A toy robot's chest needs a raised centre piece that frames and guides its push button; 100,000 are needed a year. It sits on a bulged chest with two 3.2 mm holes on the centre line, the upper one 35 mm above the lower. Measured from the lower hole, the chest's crown lies 29.5 mm ahead of the torso's seam plane at 2 mm below, 35.4 at 6 mm above, 41 at 18, 44.6 at 32 and 45.6 at 44. Across, the chest is slightly fuller than an ellipse; its half widths at the seam plane are 36.4, 40.4, 41.6, 41.6 and 41.4 mm at the same heights. The button's axis is 15.5 mm above the lower hole. The button is 18 mm across and moves 0.5 mm inward; its 20.2 mm flange has its front face 44.7 mm ahead of the seam plane at rest and may come forward by 0.4 mm at most. A switch pushes it outward with under 2 N. The toy is used indoors and gets knocked.

The loads are fingertips and knocks, so this is a thin white shell, injection moulded in ABS, which cements well to a chest of the same plastic. The wall is 1.6 mm. Its edge follows the chest's curve with 0.06 mm left for cement, so no gap shows.

Two pegs, 2.7 mm at the tip, drop into the 3.2 mm holes and locate the cover while the cement sets. Their roots follow the face 0.8 mm beneath it, as the tube's does. A flat root would break out at the lower peg, where the face slopes steeply: about 0.5 mm deep at the peg's axis, its lower edge would still stand about 0.6 mm proud.

A tube behind the face guides the button. Its bore is 18.4 mm, 0.2 mm clear a side. The tube ends about 45.1 mm ahead of the seam plane, 0.4 mm in front of the resting flange, so it stops the button from falling out but never holds the switch down. The 20.2 mm flange overlaps the bore by 0.9 mm all round. A low panel and a ridge, 0.3 and 0.6 mm proud, shape the face above the button.

The part in CadQuery (millimetres):

```python
"""Chest cover. X is up, with the chest's lower hole at X = 219; Y runs across from the centre line; Z is ahead of the torso's seam plane."""

import math
import cadquery as cq

GLUE = 0.06  # cement gap under a plate
DRAFT = 1.5
RIB_DRAFT = 0.6
SKIRT = 3  # how far a form runs on past the parting before it is trimmed
TORSO_X = 41.6
CHEST = [(212, 30, 23, 2.3, 0), (217, 36.4, 29.5, 2.3, 0), (225, 40.4, 35.4, 2.3, 0), (237, TORSO_X, 41, 2.25, 0), (251, TORSO_X, 44.6, 2.2, 0), (263, 41.4, 45.6, 2.2, 0), (278, 40.6, 44, 2.2, 0), (292, 38.6, 38, 2.2, 0)]
BUTTON_Z = 234.5
BUTTON_D = 18
BREAST = [(213.5, 9, 39, 3, 27), (220, 13, 45.6, 3, 30), (230, 15.6, 50.2, 3.2, 34), (241, 17.4, 51.6, 3, 38), (251, 13.6, 52, 2.6, 41), (257, 11, 51.6, 2.4, 42.6), (261.9, 7.6, 50.2, 2.3, 43.6)]
BREAST_PANEL = [(244.4, 4.8), (251, 11), (256.6, 8.6), (260.4, 4.8)]
BREAST_PEGS = [(219, 0), (254, 0)]


def tan(angle):
    return math.tan(math.radians(angle))


def both_sides(half):
    """An outline that is symmetric about X, from its corners on the +Y side."""
    return [*half, *((x, -y) for x, y in half[::-1])]


def pin(at, d, tip, root, draft=RIB_DRAFT, lead=0.0):
    """A round post or core pin along Z that is d across at its tip, with a lead-in chamfer there."""
    nose = [(d / 2 - lead, tip), (d / 2, tip + lead)] if lead else [(d / 2, tip)]
    profile = [(0, tip), *nose, (d / 2 + (root - tip) * tan(draft), root), (0, root)]
    plane = cq.Plane(origin=(at[0], at[1], 0), xDir=(0.8, 0.6, 0), normal=(0.6, -0.8, 0))
    return cq.Workplane(plane).polyline(profile).close().revolve(360, (0, 0), (0, 1))


def through(rows):
    """The values of rows at any x, on curves that pass through them and never overshoot."""
    xs = [r[0] for r in rows]
    rates = [[(v - u) / (b[0] - a[0]) for u, v in zip(a, b)] for a, b in zip(rows, rows[1:])]
    slopes = [rates[0], *([2 * p * q / (p + q) if p * q > 0 else 0 for p, q in zip(a, b)] for a, b in zip(rates, rates[1:])), rates[-1]]

    def at(x):
        x = min(max(x, xs[0]), xs[-1])
        k = min(sum(v <= x for v in xs), len(xs) - 1) - 1
        h = xs[k + 1] - xs[k]
        t = (x - xs[k]) / h
        return [(1 + 2 * t) * (1 - t) ** 2 * a + t * (1 - t) ** 2 * h * p + t * t * (3 - 2 * t) * b + t * t * (t - 1) * h * q for a, b, p, q in zip(rows[k], rows[k + 1], slopes[k], slopes[k + 1])]
    return at


def quarter(n):
    """Control points of a quarter section from its side to its crown. n: 2 an ellipse, 3 full, 6 nearly square."""
    raw = [(math.cos(math.radians(angle)) ** (2 / n), math.sin(math.radians(angle)) ** (2 / n)) for angle in (11, 34, 56, 79)]
    return [(a / raw[0][0], b / raw[-1][1]) for a, b in raw]


def control_spline(p):
    """A clamped, evenly knotted cubic spline from its control points, drawn through its knots."""
    knots = [
        p[0],
        (p[1] * 3 + p[2] * 7 + p[3] * 2) * (1 / 12),
        *((p[k] + p[k + 1] * 4 + p[k + 2]) * (1 / 6) for k in range(2, len(p) - 4)),
        (p[-4] * 2 + p[-3] * 7 + p[-2] * 3) * (1 / 12),
        p[-1],
    ]
    tangents = [(p[1] - p[0]) * 3, (p[-1] - p[-2]) * 3]
    return cq.Edge.makeSpline(knots, tangents=tangents, parameters=[float(k) for k in range(len(knots))], scale=False)


def hull(rows, inset=0.0, floor=-SKIRT, count=10):
    """Half of a flowing body along X, drafted down to floor, and moved in by inset.
    Rows: (x, half width, top, n, height of the widest line)."""
    at = through(rows)
    first, last, pick = rows[0][0] + inset, rows[-1][0] - inset, min if inset > 0 else max

    def moved(x):
        ring = [(at(x + inset * math.sin(k * math.pi / 24)), inset * math.cos(k * math.pi / 24)) for k in range(-12, 13)]
        return x, pick(r[1] - d for r, d in ring), pick(r[2] - d for r, d in ring), *at(x)[3:]
    fine = [moved(first + (last - first) * k / 120) for k in range(121)]
    run = [0]
    for a, b in zip(fine, fine[1:]):
        run.append(run[-1] + math.hypot(b[0] - a[0], max(abs(v - u) for u, v in zip(a[1:3], b[1:3]))))
    spread, sections = through([(s, r[0]) for s, r in zip(run, fine)]), []
    for k in range(count):
        x, half, top, n, base = moved(spread(run[-1] * k / (count - 1))[1])
        high = top - base
        lean = min(tan(DRAFT), 0.3 * half / high)
        side = [(1, floor - base), (1, (floor - base) / 4), *((a, b * high) for a, b in quarter(n))]
        points = [(-a, h) for a, h in side] + side[::-1]
        tilt = tan(DRAFT) * math.cos(math.pi * k / (count - 1)) ** 3
        points = [cq.Vector(x + tilt * h, a * (half - lean * h), base + h) for a, h in points]
        sections.append(cq.Wire.assembleEdges([control_spline(points), cq.Edge.makeLine(points[-1], points[0])]))
    return cq.Workplane(obj=cq.Solid.makeLoft(sections))


def patch(form, corners, floor=0.5):
    """The part of a form that lies within an outline: a raised panel when the form is grown."""
    return form.intersect(cq.Workplane("XY", origin=(0, 0, floor)).polyline(corners).close().extrude(60, taper=RIB_DRAFT))


def breast_hull(inset):
    return hull(BREAST, inset, 18)


button_face = through(BREAST)(BUTTON_Z)[2]
ridge = patch(breast_hull(-0.6), both_sides([(246.4, 2.6), (252, 4.4), (259.6, 2.6)]), 30)
cover = (
    breast_hull(0)
    .union(ridge)
    .union(patch(breast_hull(-0.3), both_sides(BREAST_PANEL), 30))
    .cut(breast_hull(1.6))
    .cut(hull(CHEST, -GLUE))
)

skin = breast_hull(0.8)
cover = cover.union(pin((BUTTON_Z, 0), BUTTON_D + 3, button_face - 5.9, button_face + 2).intersect(skin))  # guides the button and stops its flange
for at in BREAST_PEGS:
    peg = pin(at, 2.7, through(CHEST)(at[0])[2] - 2.6, through(BREAST)(at[0])[2] + 2, lead=0.3)
    cover = cover.union(peg.intersect(skin))  # their roots follow the face beneath its skin
cover = cover.cut(pin((BUTTON_Z, 0), BUTTON_D + 0.4, 44, 60))

result = cover
```
